An open acid and rinse tank, 762 mm square inside, is built up from flat pieces. This part is its left or right wall.

- Datums: the underside of the tank, and the wall's wetted face.
- The front and rear walls have their inner faces 762 mm apart, and this wall fits between them.
- The tank floor is 25.4 mm thick, with its underside at the datum, and ends at the wetted face. All joints must be watertight.
- A fixed deck lies 787.4 mm above the datum. The wall may never touch it, and gives it no support. It gets none from it either.
- The tank must be at least 750 mm deep inside.
- Deck ribs leave 69 mm of room outwards from the wetted face.
- The bath is dilute sulphuric acid or running rinse, 15 to 50 °C, density up to 1.2. It may stand brim-full for long periods.
- 40 a year.

With a free rim, this wall has to hold the bath by its own stiffness. Sulphuric acid rules out stainless steel, so I use polypropylene (PP) plate, welded to its neighbours. At 40 walls a year a router suits better than a mould.

To find the thickness I take a horizontal strip two thirds of the way down, held at both ends. The pressure there is 0.00593 MPa, and the bending is 0.00593 × 762² / 12 = 287 N·mm per mm. At 25.4 mm thick that makes 2.7 MPa, under the 3.5 MPa I allow at PP welds. At 19 mm it would be 4.8 MPa.

The wall is 781.4 mm high. It reaches down past the floor's edge to the tank's underside, so the floor is welded against its face. Above the floor, 756 mm remain. The rim ends 6 mm below the deck, and from 15 to 50 °C the wall grows 781 × 0.00015 × 35 = 4.1 mm, so it stays clear.

It is a plain rectangle, the same for left and right.

The model, in build123d:

```python
"""Tank side, lying flat: the tank's underside is y = 0, the wetted face is z = 0, and the rim lies toward +y."""

from build123d import *

ON_EDGE = (Align.CENTER, Align.MIN)
EASE = 5
TANK = 762
TANK_WALL = 25.4
RIM_GAP = 6  # the rim ends clear of the deck: room to grow when warm, and for an overfilled bath to spill
TANK_H = TANK - RIM_GAP
width = TANK
height = TANK_H + TANK_WALL
thickness = TANK_WALL
holes = ()
align = ON_EDGE
eased_ends = False

with BuildPart() as p:
    with BuildSketch():
        Rectangle(width, height, align=align)
    extrude(amount=thickness)
    if eased_ends:
        fillet(p.edges().group_by(Axis.Z)[-1].filter_by(Axis.Y), EASE)
    for d, places in holes:
        with Locations(*places):
            Hole(d / 2)

result = p.part
```
